The owner of a window robot pulls off its two wiping pads by hand, washes them and presses them back on at any angle. The ring that carries each cloth meets a disc; on its axis, z in mm from the glass, the disc has a lip of radius 56 with its top at z 11, a foot at z 4.8 between radii 53.6 and 55.3, and 96 pointed splines from radius 51.2 to 53.9, open downward. The ring must pass on 2.3 N m and 30 N of suction to a 3 mm microfibre cloth that lies on the glass and wraps round it. The next pad's axis is 146 away, and the body's floor is at z 16. With washing water, detergent and 200,000 a year, it must go on and come off many times.

Repeated snapping in soapy water suits polypropylene, which bends often without cracking.

Six catches, each about 9 mm wide, hook 0.45 mm over the disc's lip. They are 1.15 mm thick and bend over about 6.7 mm, so the strain is 1.5 x 1.15 x 0.45/6.7² = 1.7%. Slots free them from the collar between them, which centres the ring. Ramps above and below the hook let it go on and peel off.

Twenty-four pointed dogs slide into the splines wherever the ring lands. At 2.3 N m they share 2.3/0.052 = 44 N.

The sole spans radius 51 to 68 mm and is 1.8 mm thick. With the cloth, the pad stays inside the 73 mm half-way line. Its outer edge is rounded for the cloth, and 18 gussets stiffen the wall behind. On the sole, 72 pips, 1.2 mm high, press into the cloth and drive it.

The part in CadQuery (millimetres):

```python
"""Cloth ring. Each catch's upper ramp leads it over the disc's lip, and its lower one lets go when the ring is peeled off."""

import math
import cadquery as cq

DRAFT = 1
SEAT_DRAFT = 0.6  # flanks of the dogs
PAD_R = 71
CLOTH_T = 3
RING_R, RING_T, RING_TOP, RING_COLLAR_TOP, RING_ROUND = PAD_R - CLOTH_T, 1.8, 9.5, 12.8, 2
RING_WIDEST_Z = RING_TOP - 1.3
DISC_R = 55.4
DISC_TOP = 11
CATCHES, CATCH_ANGLE, CATCH_SLOT, CATCH_R, CATCH_GRIP, COLLAR_T = 6, 10, 1.2, 56, 0.45, 1.2
SOLE_R, SOLE_TOP = 51, CLOTH_T + RING_T
SPLINES, DOGS, DOG_W, DOG_TOP = 96, 24, 1.75, 8.8
PIPS, PIP_RADII, PIP_D, PIP_H = 36, (54, 63), 1.6, 1.2
PIP_DRAFT = 25


def lean(height, draft=DRAFT):
    return abs(height) * math.tan(math.radians(draft))


def turned(points, start=0, angle=360):
    """A profile of (radius, z) points, revolved about Z from the start angle."""
    profile = cq.Workplane("XZ").polyline(points).close()
    return profile.revolve(angle, (0, 0, 0), (0, 1, 0)).rotate((0, 0, 0), (0, 0, 1), start)


def pointed_tooth(inner, outer, root, point, width):
    """A radial tooth on +x, that width at its root, with a sharp ridge at the height point."""
    flank = point + math.copysign(0.7 * width, root - point)
    half = [(width / 2, root), (width / 2 - lean(flank - root, SEAT_DRAFT), flank)]
    outline = [*half, (0, point), *[(-y, z) for y, z in half[::-1]]]
    ends = [
        cq.Wire.makePolygon([cq.Vector(r + side * lean(z - root), y, z) for y, z in outline], close=True)
        for r, side in ((inner, 1), (outer, -1))
    ]
    return cq.Solid.makeLoft(ends, True)


collar, hook = CATCH_R + 0.15, CATCH_R - CATCH_GRIP
wall = [(collar - 0.1, SOLE_TOP), (collar + COLLAR_T, SOLE_TOP), (collar + COLLAR_T - 0.1, DISC_TOP + 1.2), (collar + 0.3, DISC_TOP + 1.2), (collar, DISC_TOP + 0.6)]
catch = [(collar - 0.05, SOLE_TOP), (collar + COLLAR_T - 0.1, SOLE_TOP), (collar + 0.75, RING_COLLAR_TOP), (collar + 0.05, RING_COLLAR_TOP), (hook, DISC_TOP + 0.7),
         (hook, DISC_TOP + CATCH_GRIP), (collar, DISC_TOP - 0.15)]
step = 360 / CATCHES

carrier = turned([(SOLE_R, CLOTH_T), (RING_R - 0.2, CLOTH_T), (RING_R, RING_WIDEST_Z), (RING_R - 1, RING_TOP - 0.2), (RING_R - 1.7, RING_TOP - 0.2), (RING_R - 1.9, SOLE_TOP), (SOLE_R, SOLE_TOP)])
carrier = carrier.faces("<Z").edges(cq.selectors.RadiusNthSelector(-1)).fillet(RING_ROUND)

# a collar centres it on the disc; slots set the catches free of the collar
slot_foot = CATCH_SLOT / 2
slot_head = slot_foot + lean(RING_COLLAR_TOP - SOLE_TOP)
slot = (
    cq.Workplane("YZ", origin=(collar - 2, 0, 0))
    .polyline([(-slot_foot, SOLE_TOP), (slot_foot, SOLE_TOP), (slot_head, RING_COLLAR_TOP), (-slot_head, RING_COLLAR_TOP)])
    .close()
    .extrude(4)
)
for k in range(CATCHES):
    for profile, start, angle in ((catch, k * step, CATCH_ANGLE), (wall, k * step + CATCH_ANGLE, step - CATCH_ANGLE)):
        carrier = carrier.union(turned(profile, start, angle))
        carrier = carrier.cut(slot.rotate((0, 0, 0), (0, 0, 1), start))

dog = pointed_tooth(SOLE_R + 0.4, DISC_R - 2.1, SOLE_TOP, DOG_TOP, DOG_W)
carrier = carrier.union(
    cq.Workplane("XY").polarArray(0, 180 / SPLINES, 360, DOGS).eachpoint(lambda loc: dog.moved(loc), True)
)

# gussets behind the outer wall
carrier = carrier.union(
    cq.Workplane("XY", origin=(0, 0, SOLE_TOP))
    .polarArray(RING_R - 4, 0, 360, 18)
    .box(6, 1.1, 3, centered=(True, True, False))
)

# the suction presses these pips into the cloth, and they drive it
pip = cq.Solid.makeCone(PIP_D / 2, PIP_D / 2 - lean(PIP_H, PIP_DRAFT), PIP_H, cq.Vector(0, 0, 0), cq.Vector(0, 0, -1))
for n, r in enumerate(PIP_RADII):
    carrier = carrier.union(
        cq.Workplane("XY", origin=(0, 0, CLOTH_T))
        .polarArray(r, n * 180 / PIPS, 360, PIPS)
        .eachpoint(lambda loc: pip.moved(loc), True)
    )

result = carrier
```
